A terminal box, 67 × 49 mm outside with 1.5 mm corner radii, needs a seal between base and lid that keeps IP54 and can be used again after the lid has been opened. Both halves have walls 2.2 mm thick. From the middle of the box, M3 screws pass through the joint at (±28.5, ±19). Rigid stops at (±29, ±9), each 2 mm long in x and 1.5 mm wide, hold the halves 1.0 mm apart. The inside must stay open for wiring. One goes in each motor, 6,000 a year.

Four small screws cannot press hard on a long joint, so the seal has to be soft. I use closed-cell sponge 1.5 mm thick; the stops squeeze it to 1.0 mm, by a third, as long as the screws are turned gently. Each stop is 3 mm² of polycarbonate, which yields at about 60 MPa, or 180 N; an M3 screw pulls that hard at 0.2 × 180 N × 3 mm = 0.11 N m. Set the driver to 0.08 N m: that still gives 130 N a screw, and the sponge needs only about 20 N of it. Mark the figure on the lid as well, for whoever opens it later: an ordinary screwdriver soon passes 0.11 N m and crushes the stops. The gasket is cut in one piece on a steel-rule die, which leaves no joints in the ring.

The outline follows the box. The band is 3.2 mm wide, 1 mm more than the walls. The extra lies inside, so a side that slips outward still covers its whole wall. A side that slips inward bares the wall's outer edge by the 0.2 mm of play at the screws, and 2.0 mm stays covered. Its inner edge lies 30.3 mm from the middle, just clear of the stops, which end at 30.

At each corner the sponge widens to surround the screw with 3.2 mm of material. The 3.4 mm holes let the screws hold the gasket in place while the lid goes on.

The part in CadQuery (millimetres):

```python
"""Lid gasket."""

import math
import cadquery as cq

CLEAR = {3: 3.4, 4: 4.5, 6: 6.6}
BOX_L = 67
BOX_W = 49
BOX_R = 1.5
LID_SCREWS = (57, 38)
GASKET_T = 1.5
GASKET_W = 3.2
CORNERS = [(1, 1), (-1, 1), (-1, -1), (1, -1)]
LID_HOLES = [(i * LID_SCREWS[0] / 2, j * LID_SCREWS[1] / 2) for i, j in CORNERS]


def box_room(inset, reach):
    """The gasket's opening, with its corners filled to reach round the lid screws."""
    corners = (
        cq.Workplane("XY")
        .pushPoints([(x + math.copysign(BOX_W / 4 - reach, x), y + math.copysign(BOX_W / 4 - reach, y)) for x, y in LID_HOLES])
        .rect(BOX_W / 2, BOX_W / 2)
        .extrude(GASKET_T)
        .edges("|Z")
        .fillet(reach)
    )
    return (
        cq.Workplane("XY")
        .rect(BOX_L - 2 * inset, BOX_W - 2 * inset)
        .extrude(GASKET_T)
        .cut(corners)
    )


gasket = (
    cq.Workplane("XY")
    .rect(BOX_L, BOX_W)
    .extrude(GASKET_T)
    .edges("|Z")
    .fillet(BOX_R)
    .faces(">Z")
    .workplane(origin=(0, 0, 0))
    .pushPoints(LID_HOLES)
    .hole(CLEAR[3])
    .cut(box_room(GASKET_W, CLEAR[3] / 2 + GASKET_W))
)

result = gasket
```
